Each driven wheel of our duct crawler has its own short shaft, which brings the torque from a gear inside the body to a pulley and wheel outside. Positions are in mm from the vehicle's middle, outward.

- Gear, bore 10, keyway for a 3 × 3 × 10 key: 32.1 to 48.
- Two bearings 10 × 26 × 8: 48 to 56 and 66 to 74.
- Seal sleeve, bore 10: 74 to 80.
- Pulley hub, bore 10, same keyway: 80 to 98. The belt pulls at 66.
- Tyre: its middle at 90.

Torque reaches 4.3 N m at stall, in both directions. In the worst case the whole weight, 71 N, stands on one tyre. The outer end works in dust and damp. The shaft must hold the stack together endways, and the pulley must come off from outside with hand tools. We need 200 a year.

Everything on the shaft has a 10 mm bore, so the shaft is turned from stainless bar in one piece, 68.1 mm long. Stainless suits the exposed end.

A 13 mm collar between the bearings locates both. The bearing seats are 10.006 mm for a tight fit; gear, sleeve and pulley sit on 9.98 mm and slide on. Inside, a circlip groove 1.1 mm wide at 32.1 mm holds the gear against its bearing. Outside, the shaft stops 0.3 mm short of the hub, so an M4 screw and washer in its end clamp pulley, sleeve and bearing against the collar.

Two keyways 1.8 mm deep carry the torque. Taking only the 8.2 mm of metal left there as a round bar, 4.3 N m gives about 40 MPa of shear. The weight acts 20 mm outside the outer bearing: 1.4 N m, or 14 MPa in bending. The belt pulls between the bearings.

CAD program (build123d, mm):

```python
"""Half shaft."""

import math
from build123d import *

MOTOR_BOSS_H = 6
MOTOR_Z = 25.6
GEAR_Z = MOTOR_Z + MOTOR_BOSS_H + 0.5
BEARING_BORE = 10
BEARING_W = 8
SHAFT_GROOVE_D = 9.6
SHAFT_GROOVE_W = 1.1
KEY_W = 3
KEY_L = 10
KEY_SEAT = 1.8
SLIP = 0.02
SHAFT_SEAT = BEARING_BORE + 0.006
BEARING_Z = (48, 66)
SHAFT_Z0, COLLAR_D, SHAFT_TAP = 29.6, 13, 10
HUB_Z1 = 98
SHAFT_Z1 = HUB_Z1 - 0.3
KEY_Z = (39, 89)


def broken(points):
    """The corners of an outline; a third number chamfers that corner."""
    out = []
    for before, point, after in zip([points[-1], *points], points, [*points[1:], points[0]]):
        if len(point) == 2:
            out.append(tuple(point))
            continue
        for other in (before, after):
            share = point[2] / math.dist(point[:2], other[:2])
            out.append((point[0] + (other[0] - point[0]) * share, point[1] + (other[1] - point[1]) * share))
    return out


def half_section(*points):
    """The sketch of a turned piece, as (radius, z) or (radius, z, chamfer)."""
    with BuildSketch(Plane.XZ) as section:
        Polygon(*broken(points), align=None)
    return section.sketch


def drill(at, along, d, depth, point=True):
    """A drilled hole from a face, with the drill's point."""
    with BuildPart(mode=Mode.PRIVATE) as hole:
        revolve(half_section((0, -1), (d / 2, -1), (d / 2, depth), (0, depth + 0.3 * d * point)), Axis.Z)
    return Plane(at, z_dir=along) * hole.part


def tapped(at, along, d, pitch, depth):
    """A blind tapped hole: the thread, and the tap drill's hole beyond it."""
    return [drill(at, along, d, depth, point=False), drill(at, along, round(d - pitch, 1), depth + 3)]


r, seat = SHAFT_SEAT / 2, (BEARING_BORE - SLIP) / 2
with BuildPart() as shaft:
    revolve(half_section((0, SHAFT_Z0), (seat, SHAFT_Z0, 0.4), (seat, BEARING_Z[0] - 0.5), (r, BEARING_Z[0]), (r, BEARING_Z[0] + BEARING_W), (COLLAR_D / 2, BEARING_Z[0] + BEARING_W), (COLLAR_D / 2, BEARING_Z[1]),
                         (r, BEARING_Z[1]), (r, BEARING_Z[1] + BEARING_W), (seat, BEARING_Z[1] + BEARING_W + 0.5), (seat, SHAFT_Z1, 0.5), (0, SHAFT_Z1)), Axis.Z)
    revolve(half_section((SHAFT_GROOVE_D / 2, GEAR_Z - SHAFT_GROOVE_W), (r, GEAR_Z - SHAFT_GROOVE_W), (r, GEAR_Z), (SHAFT_GROOVE_D / 2, GEAR_Z)), Axis.Z, mode=Mode.SUBTRACT)
    with BuildSketch(Plane.YZ.offset(BEARING_BORE / 2 - KEY_SEAT)):
        with Locations(*[(0, z) for z in KEY_Z]):
            SlotOverall(KEY_L, KEY_W, rotation=90)
    extrude(amount=KEY_W, mode=Mode.SUBTRACT)
    add(tapped((0, 0, SHAFT_Z1), (0, 0, -1), 4, 0.7, SHAFT_TAP), mode=Mode.SUBTRACT)

result = shaft.part
```
